Function: join a tall sheet-steel column to the two guide blocks that run on a horizontal rail. A machine has one at the upper rail and one at the lower; 24 a year.

Positions are from the middle of the part, X along the rail and Y across it.

- Guide blocks: centres at X ±100, each 44 mm wide across the rail, with M5 threads 7 mm deep at 36 mm along by 32 mm across.
- Column: 294 mm wide over its bends, with a flat face of 274 mm between them, which lies against the part. M8 screws come through it at X ±118, Y ±30. At the lower rail they leave the column free to stray 2 mm up or down.
- A belt grip fixed to the column starts at Y 44 on one side.
- End stops: at each end of the travel a rubber buffer, 20 mm across, meets the part's end at X ±147, Y 0, in the middle of its thickness.
- Worst load, at the upper rail: 1,100 N along the column and 240 N square to its face.
- The guide blocks must be replaceable on site. Indoor use.

Both neighbours are flat and parallel, so the part is a plate: 294 × 84 × 12 mm of 6061-T6, cut to outline, then drilled, counterbored and tapped on the mill.

Eight M5 screws hold the guide blocks. Their heads are sunk 5.5 mm, because the column lies over them. That leaves 6.5 mm under each head, and an M5 × 12 screw then enters the block by 5.5 mm of its 7. At 1,100 N each screw carries 138 N.

The column's M8 screws go into threads through the full 12 mm, and fill at least 9 mm of them. At Y ±30 they lie 4 mm outside the guide blocks, so their tips cannot touch them.

The length of 294 mm brings the plate's ends to the buffers. The height of 84 mm leaves 12 mm from thread centre to edge and stays 2 mm short of the belt grip; the column's play at the lower rail needs all of that gap. The plate is symmetrical, so it fits either rail.

The part in CadQuery (millimetres):

```python
"""Travel plate."""

import cadquery as cq

GUIDE_HOLES = (36, 32)
COLUMN_W = 294
PLATE_T = 12
TRAVEL_GUIDES, TRAVEL_PLATE_H, COLUMN_BOLTS = 100, 84, (118, 30)
BOTH = (-1, 1)
CLEAR = {3: 3.4, 4: 4.5, 5: 5.5, 6: 6.6, 8: 9, 10: 11, 12: 13.5}
CAP_HEAD = {3: 5.5, 4: 7, 5: 8.5, 6: 10, 8: 13, 10: 16}


def grid(a, b):
    return [(u * a, v * b) for u in BOTH for v in BOTH]


GUIDE_SCREWS = grid(GUIDE_HOLES[0] / 2, GUIDE_HOLES[1] / 2)

result = (
    cq.Workplane("XY")
    .box(COLUMN_W, TRAVEL_PLATE_H, PLATE_T, centered=(True, True, False))
    .edges("|Z")
    .fillet(3)
    .faces(">Z")
    .workplane(origin=(0, 0, PLATE_T))
    .pushPoints([(s * TRAVEL_GUIDES + x, y) for s in BOTH for x, y in GUIDE_SCREWS])
    .cboreHole(CLEAR[5], CAP_HEAD[5] + 1.5, 5 + 0.5)
    .faces(">Z")
    .workplane(origin=(0, 0, PLATE_T))
    .pushPoints(grid(*COLUMN_BOLTS))
    .hole(8)
)
```
